A laminar flow cabinet has a fixed glass window in each side. This part lies between the glass and the painted steel side panel, keeps them apart and seals the joint.

The glass is 701 mm high, 538.8 mm long at the bottom and 477.5 mm at the top. Its rear edge is upright and its front edge leans back 5 degrees. Behind it the panel has an opening of the same shape, whose laser-cut edge lies 8 mm inside the edge of the glass all round. Glass and panel are held 2 mm apart.

The pane weighs 4.5 kg, but sealant under its lower edge carries that. Your part sees only light pressure across its thickness, from holding angles on the chamber side and from hands wiping the glass. Ethanol may creep in at the edges. UV-C from the chamber is stopped by the glass in front. Left and right windows are mirror images. Quantity: 600 a year.

The joint runs right round the pane, so the gasket is a closed frame in one piece. Strips would be cheaper in rubber but would leave four corner joints to leak; the price of the frame is the wasted middle of the sheet. At 600 a year a steel-rule die is worth having.

EPDM stands ethanol and stays elastic, so glass never bears on hard steel. The sheet is 2 mm thick, the distance set between pane and panel.

The outer edge follows the glass. The band is 10 mm wide: 8 mm lies on the panel, and the last 2 mm reaches past the panel's cut edge. The glass therefore cannot touch that edge even if the frame is laid a millimetre off.

There are no holes or steps, so the same piece turned over fits the opposite side.

CAD program (build123d, mm):

```python
"""Window gasket."""

from math import cos, radians, tan
from build123d import *

DEPTH = 620
BASE = 675
SLOPE, POST_Y = 5, -15  # lean of the front, and where it starts
POST_D = 58
WORKTOP = 730
CEILING = 1435
REAR_Y = 590
WINDOW_SEAL = 12
WINDOW_ROOM = 2
WINDOW_GASKET = 2


def front_y(z, d=0):
    """y at height z, d behind the face of the posts."""
    return POST_Y + (z - BASE) * tan(radians(SLOPE)) + d / cos(radians(SLOPE))


def window_outline(inset, rear=REAR_Y + 1):
    """The side window in y and z, so far inside its reveal."""
    low, high = WORKTOP + inset, CEILING - inset
    return [(front_y(low, POST_D + inset), low), (rear - inset, low), (rear - inset, high), (front_y(high, POST_D + inset), high)]


def window_shape(*edges):
    return [(y - DEPTH / 2, z - (WORKTOP + CEILING) / 2) for y, z in window_outline(*edges)]


with BuildPart() as gasket:
    with BuildSketch():
        Polygon(*window_shape(WINDOW_ROOM), align=None)
        Polygon(*window_shape(WINDOW_SEAL), align=None, mode=Mode.SUBTRACT)
    extrude(amount=WINDOW_GASKET)

result = gasket.part
```
